- Keeps a keyed pinion on the end of a reducer's shaft, pressed against the shaft's shoulder.
- The shaft is 25 mm in diameter, with an M8 thread in its end, 22 mm deep. It ends 1 mm inside the pinion's face.
- The pinion's bore has a 0.5 mm chamfer; its teeth have a root diameter of 47 mm.
- Room: in the tighter of two positions, a moving steel face passes 11 mm from the pinion's end. A rack's seat lies 24 mm from the axis.
- Straight teeth give almost no axial load, but the drive reverses at every stroke and must not shake loose.
- 120 a year.

Only 11 mm is free beyond the pinion, so a normal screw head on top of a washer won't fit. I sink the head. The washer is 8 mm thick with a 90° countersink 18 mm across, which takes a countersunk M8 flush and leaves 3 mm to the moving face.

The diameter is 36 mm. That covers the 26 mm mouth of the bore with a 5 mm ring of contact, narrower at the keyway, and stays 6 mm clear of the rack's seat.

Since the shaft ends 1 mm short, the washer bears on the pinion and not on the shaft, and the screw's preload really clamps the pinion. With only 4 mm of screw between the sunk head and the shaft's thread, a little settling would cost much of that preload, so the screw is set with medium thread locker against the reversals. The washer has to bridge the bore without dishing, so it is C45.

It is turned, countersunk and parted from bar, then faced on its seat and blackened. The outer edge has a 1 mm chamfer.

The part in CadQuery (millimetres):

```python
"""End washer."""

import cadquery as cq

CLEAR = {4: 4.5, 5: 5.5, 6: 6.6, 8: 9, 10: 11, 12: 13.5, 16: 17.5, 20: 22}
LEAD_IN = 0.5
END_WASHER_D, END_WASHER_T, END_WASHER_SINK = 36, 8, 18

washer = (
    cq.Workplane("XY")
    .circle(END_WASHER_D / 2)
    .extrude(END_WASHER_T)
    .faces(">Z")
    .edges()
    .chamfer(2 * LEAD_IN)
    .faces(">Z")
    .workplane(origin=(0, 0, END_WASHER_T))
    .cskHole(CLEAR[8], END_WASHER_SINK, 90)
)

result = washer
```
